Design the piece that leads debris up from a pool cleaner's throat to its bag and brings feed water down beside it. Datum: debris axis at floor level, mm.

- Frame: three 10-32 screws from above at z 108.5, (0,46) and (±21,-77.5); its hole is 69 wide.
- Manifold below: collar ending at z 55.7, bore 64; feed riser 25.7 across at (0,-67), tip z 120, O-ring 22.5 x 2 at z 115.
- Bag collar: skirt 74.1 across down to z 198.5, flange at z 225. Two opposite lugs, 76.4 across and 12° long, z 201 to 205.5, lock after 22°. Bumps at z 208.5 to 211.5 reach 75.8.
- Feed connector over (0,-67): foot at z 242, bore 24.2 up to z 253 and 18.9 from z 256.5, O-ring 15.6 x 1.8 at z 261.3; a sliding plate at z 248.7 to 251.1, whose 23.7 hole sits 1.8 off centre when latched, must hold it against 56 N.

Debris needs 63.5 mm clear. Water is at 2 bar. Sun, chlorine, carton drops. Yearly need: 40,000.

Debris tube and feed mast stand 67 mm apart and share one frame, so I make them one moulding, with no joint between them to leak or loosen. Polycarbonate takes the knocks on a mast that sticks out on top.

The mould splits through both axes. Long slides from above and below form the bores, so the debris bore is narrowest, 63.5 mm, at z 100 and widens both ways. Above it opens to 74.4 mm for the bag collar.

The mast's wall is about 2.5 mm at its thinnest over the riser; 2 bar stresses it with only 0.2 × 13 / 2.5 = 1 MPa. Four 3 mm ribs tie the mast to the tube against a pulling hose.

The bag's lugs enter through grooves and turn into windows right through the wall, which the mould halves form without extra slides. A 20 mm groove takes the connector's plate, and one near the tip takes its O-ring.

The front screw's spot face runs out through both sides of its lug, level at z 112.23. A round one, 10 mm across in a lug 13.6 mm wide, would be sunk 0.2 mm and closed at both sides, and would catch the mould halves as they open.

The model, in CadQuery:

```python
"""Vacuum tube."""

import math
import cadquery as cq

MAST_Y = -67
THROAT_R = 63.5 / 2
CLEAR_10 = 5.4
TUBE_FOOT_Z, TUBE_TOP_Z, TUBE_R, SOCKET_R, SOCKET_Z, WAIST_Z = 56, 225, 40, 37.2, 197, 100
TUBE_SCREWS, TUBE_SEAT_Z, TUBE_LUG_T = ((0, 46), (21, -77.5), (-21, -77.5)), 108.5, 4
TUBE_HEAD_Z = TUBE_SEAT_Z + TUBE_LUG_T - 0.27  # the spot faces under the screws
MAST_R, MAST_RIBS = 15, (156, 175, 194, 212)
LATCH_Z, LATCH_T, NIPPLE_R, FEED_SEAL_Z = 248.7, 2.4, 9.3, 261.3
BAYONET_Z, BAYONET_H, BAYONET_R, BAYONET_START, BAYONET_ARC, BAYONET_TURN = 201, 4.5, 38.2, 19, 12, 22
LOCKED_AT = BAYONET_START + BAYONET_TURN + BAYONET_ARC / 2
DETENT_Z = 208.5
DETENT_R = 37.9
RISER_R, RISER_SEAL_Z = 13, 115


def turned(profile, y=0, arc=360):
    """An (r, z) profile revolved about the upright axis through (0, y)."""
    return cq.Workplane("XZ", origin=(0, y, 0)).polyline(profile).close().revolve(arc, (0, 0), (0, 1))


def around(shape, count, start=0.0):
    return [shape.rotate((0, 0, 0), (0, 0, 1), start + 360 * k / count) for k in range(count)]


LUG_PLATE = ((27, MAST_Y - 16.4), (27, MAST_Y - 5), (11, MAST_Y + 13), (-11, MAST_Y + 13), (-27, MAST_Y - 5), (-27, MAST_Y - 16.4))


def tube_bores():
    """The rooms that the long cores form: the tube from above and below, and the mast from below."""
    tube = turned([(0, TUBE_FOOT_Z), (THROAT_R + 0.45, TUBE_FOOT_Z), (THROAT_R, WAIST_Z), (32.5, 177), (SOCKET_R, SOCKET_Z), (SOCKET_R + 0.3, TUBE_TOP_Z), (0, TUBE_TOP_Z)])
    groove = turned([(30, BAYONET_Z), (BAYONET_R + 0.15, BAYONET_Z), (BAYONET_R + 0.4, TUBE_TOP_Z), (30, TUBE_TOP_Z)], arc=BAYONET_ARC + 1.5)
    mast = turned([(0, TUBE_SEAT_Z), (RISER_R + 0.5, TUBE_SEAT_Z), (RISER_R + 0.1, TUBE_SEAT_Z + 1), (RISER_R, RISER_SEAL_Z + 2.6), (RISER_R - 0.5, RISER_SEAL_Z + 3), (11.4, 237), (8.6, 241), (8.5, 245), (7, 248), (6.9, 253), (5.9, 256), (5.8, 266), (0, 266)], MAST_Y)
    notch = turned([(30, DETENT_Z - 0.5), (DETENT_R + 0.2, DETENT_Z - 0.5), (DETENT_R + 0.4, TUBE_TOP_Z), (30, TUBE_TOP_Z)], arc=3.4)
    return [tube, *around(groove, 2, BAYONET_START - 0.1), *around(notch, 2, LOCKED_AT - 1.7), mast]


def flat_for_side_pull(corners, rounded, radius, z, thickness, level_below=False):
    """A level plate that thins toward both sides, for a mould that opens along x."""
    plate = (
        cq.Workplane("XY", origin=(0, 0, z - 1))
        .polyline(corners).close()
        .extrude(thickness + 2)
        .edges("|Z").edges(rounded).fillet(radius)
    )
    thin = 40 * 0.01
    low = z + (0 if level_below else thin)
    wedge = (
        cq.Workplane("XZ", origin=(0, 80, 0))
        .polyline([(-40, low), *([] if level_below else [(0, z)]), (40, low), (40, z + thickness - thin), (0, z + thickness), (-40, z + thickness - thin)])
        .close()
        .extrude(200)
    )
    return plate.intersect(wedge)


n, groove = NIPPLE_R, FEED_SEAL_Z
mast = turned([
    (0, TUBE_SEAT_Z), (MAST_R + 0.6, TUBE_SEAT_Z), (MAST_R + 0.6, 122), (MAST_R, 140), (MAST_R, 241), (12, 241.6), (12, LATCH_Z - 0.4), (10, LATCH_Z - 0.2), (10, LATCH_Z + LATCH_T), (11.3, LATCH_Z + LATCH_T + 0.1), (11.3, 252.6),
    (n, 255.5), (n, groove - 1.2), (n - 1.2, groove - 1.1), (n - 1.2, groove + 1.1), (n, groove + 1.2), (n, 265), (n - 0.8, 266), (0, 266),
], MAST_Y)
mast = mast.edges(cq.selectors.NearestToPointSelector((0, MAST_Y, 241))).fillet(1.5)

y0 = SOCKET_R * math.sin(math.radians(BAYONET_START)) + 0.1
y1 = BAYONET_R * math.sin(math.radians(BAYONET_START + BAYONET_ARC + BAYONET_TURN))
width, height = y1 - y0, BAYONET_H + 0.15
window = (
    cq.Workplane("YZ", origin=(20, (y0 + y1) / 2, BAYONET_Z - 0.1 + height / 2))
    .rect(width, height)
    .workplane(offset=24)
    .rect(width + 0.48, height + 0.48)
    .loft(ruled=True)
)

front_y = TUBE_SCREWS[0][1]
# The front spot face runs out through both sides of its lug, and widens toward them, so that the mould halves come free
front_face = (
    cq.Workplane("XY", origin=(0, 0, TUBE_HEAD_Z))
    .polyline([(0, front_y - 5), (10, front_y - 5.1), (10, front_y + 7), (-10, front_y + 7), (-10, front_y - 5.1)])
    .close()
    .extrude(1)
)
rear_faces = cq.Workplane("XY", origin=(0, 0, TUBE_HEAD_Z)).pushPoints(TUBE_SCREWS[1:]).circle(10 / 2).extrude(1)
screw_holes = (
    cq.Workplane("XY", origin=(0, 0, TUBE_SEAT_Z - 1))
    .pushPoints(TUBE_SCREWS)
    .circle(CLEAR_10 / 2)
    .extrude(TUBE_HEAD_Z - TUBE_SEAT_Z + 1)
)

tube = turned([(0, TUBE_FOOT_Z), (34.2, TUBE_FOOT_Z), (34.2, 110), (35, 176), (TUBE_R - 0.3, SOCKET_Z - 1), (TUBE_R, TUBE_TOP_Z), (0, TUBE_TOP_Z)])
tube = tube.union(mast)
for z in MAST_RIBS:
    tube = tube.union(flat_for_side_pull([(-10, -76), (10, -76), (18.5, -62), (18.5, -22), (-18.5, -22), (-18.5, -62)], ">>Y[1]", 20, z - 1.5, 3))
tube = tube.union(flat_for_side_pull(LUG_PLATE, "|Z", 5, TUBE_SEAT_Z, TUBE_LUG_T, True))
tube = tube.union(flat_for_side_pull([(9, 30), (6, 52), (-6, 52), (-9, 30)], ">Y", 5, TUBE_SEAT_Z, TUBE_LUG_T))
for room in [front_face, rear_faces, *tube_bores(), *around(window, 2), screw_holes]:
    tube = tube.cut(room)

result = tube
```
